Between axle and wheel of a skid-steered robot sits this hub, 800 a year, out in mud and rain. Measured outward from the axle's shoulder, which is 28 mm across: the 20 mm seat runs to 21.5 mm, and its 6 x 18 mm round-ended key starts at 2 mm and stands 2.5 mm proud; a nut with a 35 mm washer clamps from outside; the wheel's back face lies at 19 mm, with a 44 mm centring bore and five M8 bolts on an 82 mm circle. A fixed bearing housing, 58 mm across, ends 2 mm inside the shoulder, and the drive reverses with peaks of 60 N m.

The key decides the material. Its straight flank in the hub is 12 x 2.5 mm, so 60 N m at 11.25 mm presses with 178 MPa, reversing at every turn of the robot. Against 6061, which yields near 275, that is too close for me; 7075-T6 yields near 500.

I turn it from bar and broach the keyway. It is 22 mm long, half a millimetre more than the seat, so the washer clamps the hub and not the axle. A slim 38 mm boss comes first. The 100 mm flange starts 9 mm from the shoulder, well clear of the fixed housing. It is 10 mm thick to give the M8 bolts thread in aluminium, with 5 mm of metal outside each hole. A raised rim of 43.94 mm, 3 mm long, centres the wheel.

The part in FreeCAD (millimetres):

```python
"""Hub. z runs outward along the axle, whose shoulder lies at z = 44."""

import math
import FreeCAD as App
import Part
from FreeCAD import Vector

SPOKES = 5
LUG_PCD = 82
HUB_FACE = 63
LUG_SEAT = 75
KEYWAY_W = 6
HUB_KEYWAY = 12.8


def circle_of(count, pcd, z, start=0):
    """Places on a bolt circle."""
    angles = [math.radians(start + 360 * k / count) for k in range(count)]
    return [Vector(pcd / 2 * math.cos(a), pcd / 2 * math.sin(a), z) for a in angles]


WHEEL_BOLTS = circle_of(SPOKES, LUG_PCD, LUG_SEAT, 90)


def bore(places, d, deep, start=0):
    """Holes that go in along -z of each place."""
    return [Part.makeCylinder(d / 2, deep - start, at - Vector(0, 0, deep)) for at in places]


def chamfered(profile):
    """The points (r, z) of a turned profile; a third number chamfers that corner."""
    points = []
    for k, p in enumerate(profile):
        if len(p) == 2:
            points.append(p)
            continue
        for q in (profile[k - 1], profile[(k + 1) % len(profile)]):
            step = p[2] / math.dist(p[:2], q[:2])
            points.append((p[0] + (q[0] - p[0]) * step, p[1] + (q[1] - p[1]) * step))
    return points


def turned(profile):
    points = [Vector(r, 0, z) for r, z in chamfered(profile)]
    face = Part.Face(Part.makePolygon(points + points[:1]))
    return face.revolve(Vector(0, 0, 0), Vector(0, 0, 1), 360)


def keyway(floor, width=KEYWAY_W):
    return Part.makeBox(floor, width, 200, Vector(0, -width / 2, -100))


HUB = [(10, 44, 0.6), (19, 44, 0.5), (19, 53), (50, 53, 0.5), (50, HUB_FACE, 0.5), (21.97, HUB_FACE), (21.97, 66, 0.5), (10, 66, 0.5)]

hub = turned(HUB)
hub = hub.cut(keyway(HUB_KEYWAY))
for hole in bore(WHEEL_BOLTS, 8, 25, LUG_SEAT - HUB_FACE):
    hub = hub.cut(hole)

result = hub
Part.show(result)
```
